Behind the drive wheels of a robot vehicle, an upright cross member ties the two side members together and holds the front edge of the shelf for the rear castors.

Datum: vehicle centre on the floor, y rearward.

- Front face at y = 200, against the ends of the side members (x = 172 to 182 on both sides).
- Stands on the floor member at z = 45.
- The castor shelf is 10 mm thick (z = 100 to 110) and reaches x = ±252; two ribs also support it from below.
- Rear castors at x = ±208, y = 280 push up with as much as 1.5 kN together.
- The skirts' inner faces stand at x = ±265.5 beside the web's front face, and flare outward behind it.
- A flat bundle of cables, 160 x 18 mm, passes through on the centre line at about z = 128.
- Indoor use; 100 a year.

The shelf is what sets the width: the web spans 510 mm, 3 mm past the shelf at each end and 10.5 mm short of the skirts. It is 104 mm high and laser-cut from 10 mm S235, because every joint is a weld.

Two tabs stand in the floor member at x = ±60. Two slots at x = ±150 take tabs of the shelf, close to the castors' load. Two tabs of 40 x 10 mm carry 1.5 kN at under 2 MPa in shear. The castors push 70 mm behind the web, and that bending is left to the ribs and the welds.

The cables get one slot of 180 x 22 mm between the shelf's slots. It leaves a 10 mm bridge along the top edge, which keeps the plate closed and the bundle captive. A bare laser-cut edge would chafe the cables as the vehicle moves, so it is deburred and, once the frame is welded and painted, lined with a 1 mm nylon edging strip before the cables go in. That leaves 178 x 20 mm, still enough for the bundle.

The shelf's slots are 0.6 mm wider than the nominal plate. Sheet cut from hot-rolled coil keeps within about 0.4 mm and goes in; heavy plate can come 0.9 mm over and would not, so the shelf has to be cut from coil sheet. So has the web itself: the floor member's slots for its tabs are just as wide.

CAD program (CadQuery, mm):

```python
"""Cross web behind the drive wheels, as it stands in the vehicle. With front = True the program gives the web ahead of them, built at the rear and turned round when fitted."""

from math import radians, tan
import cadquery as cq

PITCH = {4: 0.7}
SKIRT = 3
CLEARANCE = 30
FRONT_TOP = 152
SKIRT_SCREW_X = 150
FLOOR_T, WEB_T, PLATE_T = 15, 10, 10
FLOOR_TOP = CLEARANCE + FLOOR_T
LID_Z = FRONT_TOP - SKIRT
WEB_X = 172
CROSS_Y = 200
CROSS_X = 255
BRIDGE_Z = 100
TAB = 40
TAB_DEPTH = 8
CROSS_TAB_X = 60
BRIDGE_TAB_X = 150
FRONT_TAB_X = 120
TAB_PLAY, PLATE_PLAY = 0.2, 0.6  # along a slot, and across it for the scatter of the plate's thickness


def tapped(d, depth):
    """What a drill and tap take out below z = 0: a blind thread, with its deeper pilot hole."""
    core = (d - PITCH[d]) / 2
    floor = depth + 3 * PITCH[d]
    return (
        cq.Workplane("XZ")
        .polyline([
            (0, 0), (d / 2, 0), (d / 2, -depth), (core, -depth),
            (core, -floor), (0, -floor - core / tan(radians(59))),
        ])
        .close()
        .revolve(360, (0, 0, 0), (0, 1, 0))
    )


front = False

half_width = WEB_X + WEB_T if front else CROSS_X
slot_x = FRONT_TAB_X if front else BRIDGE_TAB_X
slot_z = BRIDGE_Z + PLATE_T / 2

web = (
    cq.Workplane("XZ", origin=(0, CROSS_Y, 0))
    .pushPoints([(0, (FLOOR_TOP + LID_Z) / 2)])
    .rect(2 * half_width, LID_Z - FLOOR_TOP)
    .extrude(-WEB_T)
)

# for the cables; deburred, and lined with a 1 mm nylon edging strip after painting
cable_slot = (
    cq.Workplane("XZ", origin=(0, CROSS_Y, 0))
    .pushPoints([(0, BRIDGE_Z + 28)])
    .slot2D(180, 22)
    .extrude(-WEB_T)
)
web = web.cut(cable_slot)

# They place a plate in the next one, and are welded into its slots.
tabs = (
    cq.Workplane("XY", origin=(0, CROSS_Y + WEB_T / 2, FLOOR_TOP))
    .pushPoints([(-CROSS_TAB_X, 0), (CROSS_TAB_X, 0)])
    .rect(TAB, WEB_T)
    .extrude(-TAB_DEPTH)
)
web = web.union(tabs)

slots = (
    cq.Workplane("XZ", origin=(0, CROSS_Y, 0))
    .pushPoints([(-slot_x, slot_z), (slot_x, slot_z)])
    .rect(TAB + TAB_PLAY, WEB_T + PLATE_PLAY)
    .extrude(-WEB_T)
)
web = web.cut(slots)

if front:
    for x in (-SKIRT_SCREW_X, SKIRT_SCREW_X):
        web = web.cut(tapped(4, 11).translate((x, CROSS_Y + WEB_T / 2, LID_Z)))

result = web
```
